When a child holds the leg of a walking toy, its drive must slip and not break. This pinion is the part that slips.

- It turns and slides on a 2 mm steel shaft. Positions along the shaft are from the middle of the gear it drives.
- That gear has 24 teeth of module 0.5, with a profile shift of -0.3. It is 3.2 mm wide and 8.45 mm away, and is to turn 2.4 times slower.
- The driving gear's face is at -3.8 mm. It has six radial V grooves, 0.5 mm deep, with flanks at 35° to the face, from 1.5 to 3.5 mm radius.
- A spring, 3.2 mm across, presses the pinion against that face with 5.1 N. Its near end is at +1.9 mm.
- The pinion passes up to 25 mN·m before it jumps, in both directions.
- It is greased for life. We need 200,000 a year.

Sliding under load, on steel and on its mate, suggests acetal, and the shape is a simple moulding. The ratio asks for 10 teeth. So few would be undercut and weak at the root, so they are shifted outward by 0.3, which matches the gear's -0.3. At 25 mN·m a tooth carries 25/2.5 = 10 N.

A 7 mm flange carries six ridges that fit the grooves. They are 0.1 mm shorter at each end, so the slip torque doesn't depend on the ends rubbing. Both flanks are alike, because the toy walks both ways.

To slip, the pinion must move 0.5 mm along the shaft. Its teeth run from -2.4 to +1.9 mm, so they still cover the driven gear's full width then, and the flange stays 0.3 mm clear of it. The bore is 2.1 mm. About 1 mm of material remains between bore and tooth root, which gives the spring a seat.

The part in build123d (millimetres):

```python
"""Clutch pinion."""

import math
from build123d import *

DRAFT = 0.6  # degrees, where a Pin is given no other; the flange and the bore here have none
MODULE, BACKLASH, PINION_SHIFT = 0.5, 0.06, 0.3
CLUTCH_PINION = 10
PIN_PLAY = 0.1
GEAR_PIN = 2
CLUTCH_OUT = -6.3, -3.8, -2.4, 1.9, 6  # gear, dogs, flange, spring's seat, collar
DOGS, DOG_H, DOG_FLANK, DOG_R = 6, 0.5, 35, (1.6, 3.5)
BOX_IN = 7.6


def polar(r, angle, about=(0, 0)):
    return about[0] + r * math.cos(math.radians(angle)), about[1] + r * math.sin(math.radians(angle))


def slab(face, z0, z1):
    return Solid.extrude(Pos(Z=z0) * face, (0, 0, z1 - z0))


class Pin(BasePartObject):
    """A round boss, peg or bore along Z. nose chamfers its tip; mouth flares its root, as a bore's lead-in."""

    def __init__(self, d, root, tip, mode=Mode.ADD, draft=DRAFT, nose=0, mouth=0):
        way, r = math.copysign(1, tip - root), lambda z: d / 2 + abs(tip - z) * math.tan(math.radians(draft))
        foot = [(r(root) + mouth, root)] * bool(mouth) + [(r(root + way * mouth), root + way * mouth)]
        end = [(r(tip - way * nose), tip - way * nose)] + [(d / 2 - nose, tip)] * bool(nose)
        section = Face(Wire.make_polygon([(x, 0, z) for x, z in ((0, root), *foot, *end, (0, tip))]))
        super().__init__(Solid.revolve(section, 360, Axis.Z), mode=mode)


CUT = Mode.SUBTRACT


def gear_outline(teeth, shift=0):
    """Involute teeth of 20 degrees, the first along X."""
    pressure, pitch = math.radians(20), MODULE * teeth / 2
    base, tip, root = pitch * math.cos(pressure), pitch + MODULE * (1 + min(shift, 0.2)), pitch + MODULE * (shift - 1.25)
    involute = lambda a: math.tan(a) - a
    at_pitch = (MODULE * (math.pi / 2 + 2 * shift * math.tan(pressure)) - BACKLASH) / 2 / pitch
    half = lambda r: math.degrees(at_pitch + involute(pressure) - involute(math.acos(min(base / r, 1))))
    foot, edges = max(base, root + 0.05), []
    for k in range(teeth):
        way, flank = 360 * k / teeth, (foot, (2 * foot + tip) / 3, tip)
        for side in (-1, 1):
            edges.append(Edge.make_line(polar(root, way + side * half(foot)), polar(foot, way + side * half(foot))))
            edges.append(Edge.make_three_point_arc(*(polar(r, way + side * half(r)) for r in flank)))
        edges.append(Edge.make_three_point_arc(*(polar(tip, way + t * half(tip)) for t in (-1, 0, 1))))
        edges.append(Edge.make_three_point_arc(*(polar(root, way + t) for t in (half(foot), 180 / teeth, 360 / teeth - half(foot)))))
    return Face(Wire(edges))


def clutch_dogs(play=0):
    """Greased ridges. They begin to ride out of the gear's grooves at 21 mN m on the pinion, three times the walking torque, and jump at 25, before the motor stalls."""
    half, inner, outer = DOG_H / math.tan(math.radians(DOG_FLANK)), DOG_R[0] - play, DOG_R[1] - 0.1 + play
    ridge = Solid.extrude(Face(Wire.make_polygon([(inner, -half, 0), (inner, half, 0), (inner, 0, -DOG_H)])), (outer - inner, 0, 0))
    return [ridge.moved(Pos(Z=CLUTCH_OUT[1]) * Rot(Z=360 * k / DOGS)) for k in range(DOGS)]


with BuildPart() as pinion:
    add(slab(gear_outline(CLUTCH_PINION, PINION_SHIFT), *CLUTCH_OUT[2:4]))
    Pin(2 * DOG_R[1], CLUTCH_OUT[1], CLUTCH_OUT[2], draft=0)
    add(clutch_dogs())
    Pin(GEAR_PIN + PIN_PLAY, -BOX_IN, BOX_IN, CUT, draft=0)

result = pinion.part
```
